The left end of a drone's tailplane is a flat, upright face with the outline of an aerofoil, 130 mm long and 13 mm thick. A small vertical fin is screwed to it for steadiness in yaw, mostly above the tailplane and partly below. Measured from the front of that face, two 2.9 mm tapping screws with 5.5 mm heads go in at 17 and 61 mm aft, 1 mm below its mid-height. The fin stands in a flow of up to 25 m/s, which can push it sideways with about 6 N. It must come off for transport without disturbing the tailplane. It is outside in all weather, and the need is 60 a year.

About 6 N on a small plate is a light load, so the shape follows the air and the screws. I print it solid in sintered nylon and paint it.

The inner side is flat from top to bottom, because it has to lie on the tailplane's end. All the curvature is on the outside. The fin is 177 mm high, with 131 mm above its widest level and 46 below. The chord is 137 mm at that level, which covers the whole end of the tailplane, and shrinks to 44 at the top and 74 at the bottom. The thickness goes from 7 mm to 3 and 4.

The upper part's side load gives about 0.25 N m at the joint. Over the 5.5 mm from the screws down to the lower edge of the tailplane's end, that is some 45 N, shared by two screws.

Their heads sit in 6.2 mm recesses, with 3.5 mm of nylon left beneath. The fin is about 6.4 mm thick there, enough to sink a 2.4 mm head.

The model, in build123d:

```python
"""Tip fin left, drawn for the right side and mirrored.

x runs aft from the drone's nose, y to its right from the middle, z up from the floor. The tailplane's left end
lies at y = -432, with its front at x = 1605 and its mid-height at z = 404.
"""

import math
from functools import cache
from build123d import *

SLIP = 0.1  # gap between the fin and the tailplane's end
TAIL_TIP_Y = 432
FIN_SCREW_X, FIN_SCREW_Z = (1622, 1666), 403
TIP_FIN_ROWS = [(358, 1654, 1728, 4), (404, 1599, 1736, 7), (535, 1708, 1752, 3)]


def steps(a, b, count):
    return [a + (b - a) * k / (count - 1) for k in range(count)]


def spline(points):
    return Edge.make_spline(points, parameters=list(range(len(points))))


def loop(*runs):
    """A closed wire through runs of points: each run is a spline (or a line, or one corner), and lines join them."""
    edges = []
    for run, after in zip(runs, [*runs[1:], runs[0]]):
        if len(run) > 1:
            edges.append(spline(run) if len(run) > 2 else Edge.make_line(*run))
        if (run[-1] - after[0]).length > 1e-6:
            edges.append(Edge.make_line(run[-1], after[0]))
    return Wire(edges)


def half_thickness(u):
    """The four-digit aerofoil of unit thickness at u squared of its chord; u below 0 is the lower side."""
    x = u * u
    return 5 * (0.2969 * u + math.copysign(1, u) * (-0.126 * x - 0.3516 * x ** 2 + 0.2843 * x ** 3 - 0.1036 * x ** 4))


def fin_run(z, front, back, thickness, edge=1.2):
    """The right side of a level section of a fin."""
    return [Vector(front + (back - front) * u * u, (thickness - 0.3 * edge) * half_thickness(u) + edge / 2 * u * u, z) for u in steps(0, 1, 11)]


CUT = Mode.SUBTRACT
ALONG_Y = Rot(-90, 0, 0)


def rod(d, zs, place=Location()):
    return place * Solid.make_cylinder(d / 2, abs(zs[1] - zs[0]), Plane((0, 0, min(zs))))


FIN_SEAT_Y = TAIL_TIP_Y + SLIP
FIN_SCREWS = [Pos(x, FIN_SEAT_Y + 3.5, FIN_SCREW_Z) * ALONG_Y for x in FIN_SCREW_X]


@cache
def make_tip_fin_right():
    """Flat on its inner side, where it lies on the tailplane's tip."""
    def section(*row):
        run = [Vector(p.X, FIN_SEAT_Y + 1 + 2 * p.Y, p.Z) for p in fin_run(*row[:3], row[3] - 1, 0.2)]
        return loop(run, [Vector(p.X, FIN_SEAT_Y, p.Z) for p in (run[-1], run[0])])

    with BuildPart() as part:
        add(Solid.make_loft([section(*row) for row in TIP_FIN_ROWS], ruled=True))
        add([cut for place in FIN_SCREWS for cut in (rod(3.2, (-5, 1), place), rod(6.2, (0, 8), place))], mode=CUT)
    return part.part


piece = make_tip_fin_right()

with BuildPart() as part:
    mirror(piece, about=Plane.XZ)

result = part.part
```
